Inside a hollow motor shaft, a slender rod 25 mm long holds an encoder magnet on the axis. This part holds the rod and closes the shaft's 27 mm bore, where a ledge of 25 mm inner diameter stops it. The rod's end is a journal of 10.46 mm diameter and 3 mm length in front of a 12 mm shoulder. The assembly turns at up to 250 rpm and carries no torque, but any tilt moves the magnet off the axis; nothing near the magnet may disturb its field. The shop needs 400 a year.

Centring is the whole task, so this is a plain ring whose two diameters do the work. It is turned from 6061-T6 bar, which is not magnetic and leaves the encoder's field alone.

The outside is 26.96 mm, a close slip in the 27 mm bore, and the ring rests on the 1 mm ledge, which squares it to the axis. The 10.5 mm hole takes the rod's journal with 0.04 mm of play. Both joints are bonded, since there is no torque to carry.

A thickness of 3 mm matches the journal's length, so the rod's shoulder seats on the back while its end lies flush in front. Edges are broken by 0.3 mm on both sides, and the ring fits either way round. It is anodised black.

The model, in build123d:

```python
"""Magnet carrier. The dark floor of the hub's bore."""

from build123d import *

LEAD_IN, EDGE = 0.5, 0.3  # chamfers at seats, and at small edges
SLIP = 0.04
BORE_D = 27
CARRIER_H = 3
STEM_D = 10.5


def spigot(d, start, end, chamfer=LEAD_IN):
    """An outside diameter with its lead-in at start."""
    return [(d / 2 - chamfer, start), (d / 2, start + (chamfer if end > start else -chamfer)), (d / 2, end)]


def bore(d, start, end, chamfer=LEAD_IN):
    """An inside diameter with its lead-in at start."""
    return [(d / 2 + chamfer, start), *spigot(d, start, end, chamfer)[1:]]


def half_section(front, rear, rear_bore, front_bore=()):
    """The face that the four contours of a turned piece enclose."""
    points = dict.fromkeys((round(r, 4), round(z, 4)) for r, z in (*rear, *front[::-1], *front_bore, *rear_bore[::-1]))
    with BuildSketch(Plane.XZ) as section:
        Polygon(*points, align=None)
    return section.sketch


def sleeve(outside, inside, height):
    """The four contours of a plain ring with broken edges."""
    return (spigot(outside, height, height - EDGE, EDGE), spigot(outside, 0, height - EDGE, EDGE),
            bore(inside, 0, height - EDGE, EDGE), bore(inside, height, height - EDGE, EDGE))


section = half_section(*sleeve(BORE_D - SLIP, STEM_D, CARRIER_H))
with BuildPart() as carrier:
    revolve(section, Axis.Z)

result = carrier.part
```
